Smoky air from the farther of a laser cutter's two fans has to cross the machine's base to a collecting chamber at the rear, and this duct carries it. It starts at the chamber's flat steel wall, around a 146 mm hole, and is welded there. The fan's spigot, 150 mm in outside diameter, faces it on the same axis with its end 1,638 mm from that wall. A rubber band 55 mm wide joins the two and is centred about on the gap. Along the way a scrap-drawer case stands 78 mm to one side of the axis, and frame tubes lie 85 mm below it. The duct carries nothing but itself and slight air pressure. 150 a year are required.

For the band to seal, the duct needs the spigot's 150 mm outside diameter. That also leaves 3 mm to the drawer case and 10 mm to the tubes below.

I cut 1 mm DC01 by laser, roll it and weld the seam. The steel welds directly to the chamber wall. The bore of 148 mm is larger than the wall's 146 mm hole, so the duct's end stands on sheet all round. At 1 mm the duct weighs π × 149 × 1 × 1,635 × 7.85×10⁻⁶ = 6 kg. The weld at one end and the band at the other carry that without a bracket.

The length is 1,635 mm, which leaves a 3 mm gap to the fan. The band bridges it with some 27 mm on the duct, and the gap takes up the welded chamber's tolerance and keeps the fan's vibration off the duct.

The part in build123d (millimetres):

```python
"""Long duct."""

from build123d import *

DUCT_SHEET = 1
TUBE = 80
REAR = 105
FRONT = 3350
DECK_END, HOPPER_L = 670, 1260
MID_X = DECK_END + HOPPER_L + TUBE / 2
CROSS_X = (REAR + TUBE / 2, DECK_END - TUBE / 2, FRONT - TUBE / 2)
DUCT_D = 150
DUCT_L = 295
FAN_X = (CROSS_X[1], MID_X)
CUT = Mode.SUBTRACT
UP = (0, 0, 1)
AHEAD = (1, 0, 0)
TO_RIGHT = (0, 1, 0)


def across(axis, at):
    return {"X": Plane.YZ.offset(at), "Y": Plane.XZ.offset(-at), "Z": Plane.XY.offset(at)}[axis]


def pull(sketch, axis, a, b, mode):
    extrude(sketch.sketch, amount=b - a, dir={"X": AHEAD, "Y": TO_RIGHT, "Z": UP}[axis], mode=mode)


def rods(axis, a, b, d, spots=((0, 0),), mode=Mode.ADD):
    with BuildSketch(across(axis, a)) as circles:
        with Locations(*spots):
            Circle(d / 2)
    pull(circles, axis, a, b, mode)


def holes(axis, a, b, d, spots=((0, 0),)):
    rods(axis, a, b, d, spots, CUT)


outside = DUCT_D
inside = DUCT_D - 2 * DUCT_SHEET
length = DUCT_L + FAN_X[1] - FAN_X[0]

with BuildPart() as part:
    rods("Z", 0, length, outside)
    holes("Z", 0, length, inside)

result = part.part
```
